A servo motor reads its angle from a small magnet that turns with the shaft in front of a Hall sensor. This part joins the magnet to the shaft. Distances run from the shoulder at the root of the shaft's end stub.

- Stub: steel, 8 u6 across (8.028 to 8.037, drawn at 8.032), 7 long.
- Magnet: disc 8 x 3, magnetised across, glued in after this part is on the shaft.
- Sensor face at 15.2; the gap to the magnet should be 1 to 1.5.
- The shaft's steel must not draw off the magnet's field: keep at least 3 between them.
- With this part fitted, the shaft is pushed through a bearing bore of 15.
- 3,000 rpm, either way, up to 100 °C, with no slip in angle.
- 20,000 a year.

The field must reach the sensor and not leak into the shaft, so the part is non-magnetic. Brass C360 turns and reams cleanly from bar.

It is 14 long. With the magnet flush in a pocket 3 deep, the gap to the sensor is 1.2, and the magnet's back is 4 from the end of the stub. The outside is 14, which passes the 15 bearing bore with 0.5 all round; the far edge has a 0.5 lead-in to find its way.

The seat is reamed to 8 H7 (8.000 to 8.015) and pressed on the stub, 0.032 tight as drawn and 0.013 at the loosest. Brass grows more than steel, but over 80 K that costs only about 0.006. At least 0.007 is left, and the joint carries only the inertia of this part and its magnet, so the angle holds when hot without a screw or key. The seat is 7.5 deep, so the part stops on the shoulder and not on the stub's end.

A 4 mm hole joins seat and pocket and lets the air out during pressing.

The part in build123d (millimetres):

```python
"""Magnet holder."""

from build123d import *

LEAD_IN = 0.5
STUB_END_AT = 107.5
JOURNAL_END_AT = 100.5
HOLDER_D, HOLDER_BORE, HOLDER_L, HOLDER_VENT = 14, 8, 14, 4  # keeps the magnet 4 off the steel, and passes through the rear bearing
SENSOR_MAGNET = (8, 3)


def turned(points, mode=Mode.ADD):
    """Revolves a half section of (radius, z) points about z, in the part that is being built."""
    half = Face(Wire.make_polygon([(r, 0, z) for r, z in points]))
    return revolve(half, Axis.Z, mode=mode)


HOLDER_SEAT = [(HOLDER_BORE / 2 + 0.3, 0), (HOLDER_BORE / 2, 0.3), (HOLDER_BORE / 2, STUB_END_AT - JOURNAL_END_AT + 0.5), (HOLDER_VENT / 2, STUB_END_AT - JOURNAL_END_AT + 0.5)]
POCKET_D = SENSOR_MAGNET[0] + 0.05
HOLDER_POCKET = [(POCKET_D / 2 + 0.3, HOLDER_L), (POCKET_D / 2, HOLDER_L - 0.3), (POCKET_D / 2, HOLDER_L - SENSOR_MAGNET[1]), (HOLDER_VENT / 2, HOLDER_L - SENSOR_MAGNET[1])]

with BuildPart() as holder:
    turned([*HOLDER_SEAT[::-1], (HOLDER_D / 2, 0), (HOLDER_D / 2, HOLDER_L - LEAD_IN), (HOLDER_D / 2 - LEAD_IN, HOLDER_L), *HOLDER_POCKET])

result = holder.part
```
